A compression spring opens the breaker by pushing a crank pin upwards, and between the two sits a head that swivels on the pin. Below the pin's axis, the spring's end lies at 48 mm (64 mm outside, 47 mm inside), a guide tube, 42 mm across, comes up to 67 mm when the spring is shortest, and a rod that slides in this tube ends in an M12 stud, 16 mm long, pointing up. A steel side plate stands 2 mm beside the spring. On the pin, 20 mm across, runs a lined bush, 23 mm outside and 25 mm long, in a space of 29 mm between the crank and a link; as the crank swings, its lower edge comes down over the spring to about 32 mm below the pin's axis. The push is 2990 N at most, released over 57 mm in a few hundredths of a second, and 400 heads are made a year.

The head joins a round spring to a flat-sided pin joint. Turned C45 gives the round steps, and two milled flats bring the upper part to 28 mm, with 0.5 mm to spare on each side.

From the bottom up:

- **Spigot**, 45 mm across and 15 mm long: it holds the spring with 1 mm all round and ends 4 mm above the guide tube at the shortest length. At 42 mm, the spring could shift by 2.5 mm and rub on the side plate, 2 mm away; 1 mm, with the head's 0.5 mm of side play, takes up 1.5 mm of that gap. The guide tube has to hold the spring as closely, so its designer is asked for 45 mm across in place of 42 mm. On a 42 mm tube, the lower part of the spring can still rub on the plate, so the new head and the new tube have to go in together. This spring then needs a guide of its own: the breaker's closing spring has the 42 mm one, and at 44 mm inside it would not go over a 45 mm tube.
- **Collar**, 59 mm across and 8 mm thick: it takes the spring's end. Its top is 40 mm below the pin, 8 mm clear of the crank.
- **Eye**, cut from a 38 mm round and bored 23 mm for the bush. The flats leave only about 1.3 mm beside the bore at the outer faces. That is acceptable because the spring only pushes, so the pin bears on the solid metal below it.

The bush carries 2990 / (20 × 25) = 6 MPa. An M12 thread in the spigot holds the rod, which keeps the spring straight.

The model, in OpenSCAD:

```openscad
// Opening eye.

$fn = 96;

eps = 0.01;
SIDES = [-1, 1];
EYE_W = 28;
EYE_BUSH_D = 23;
OPENING_SEAT = 48;
SEAT_D = 59;
SEAT_T = 8;
SPIGOT_D = 45;  // 1 all round inside the spring, which keeps its upper end off the side plate
SPIGOT_LONG = 15;
STRUT_STUD = [12, 16];
EYE_D = 38;

seat = OPENING_SEAT;
foot = -seat - SPIGOT_LONG;
edges = [2, 1];  // chamfers of the spigot's foot and the eye's top

// Spigot, seat and eye, turned in one piece.
module body() {
    rotate_extrude()
        polygon([
            [0, foot],
            [SPIGOT_D / 2 - edges[0], foot],
            [SPIGOT_D / 2, foot + edges[0]],
            [SPIGOT_D / 2, -seat],
            [SEAT_D / 2, -seat],
            [SEAT_D / 2, SEAT_T - seat],
            [EYE_D / 2, SEAT_T - seat],
            [EYE_D / 2, EYE_D / 2 - edges[1]],
            [EYE_D / 2 - edges[1], EYE_D / 2],
            [0, EYE_D / 2]
        ]);
}

difference() {
    body();

    // Flats of the eye
    for (s = SIDES)
        translate([s > 0 ? EYE_W / 2 : -SEAT_D / 2, -SEAT_D / 2, SEAT_T - seat])
            cube([(SEAT_D - EYE_W) / 2, SEAT_D, EYE_D + seat - SEAT_T]);

    // Bush bore
    rotate([0, 90, 0])
        cylinder(d = EYE_BUSH_D, h = SEAT_D, center = true);

    // Stud hole
    translate([0, 0, foot - eps])
        cylinder(d = STRUT_STUD[0], h = STRUT_STUD[1] + 6 + eps);
}
```
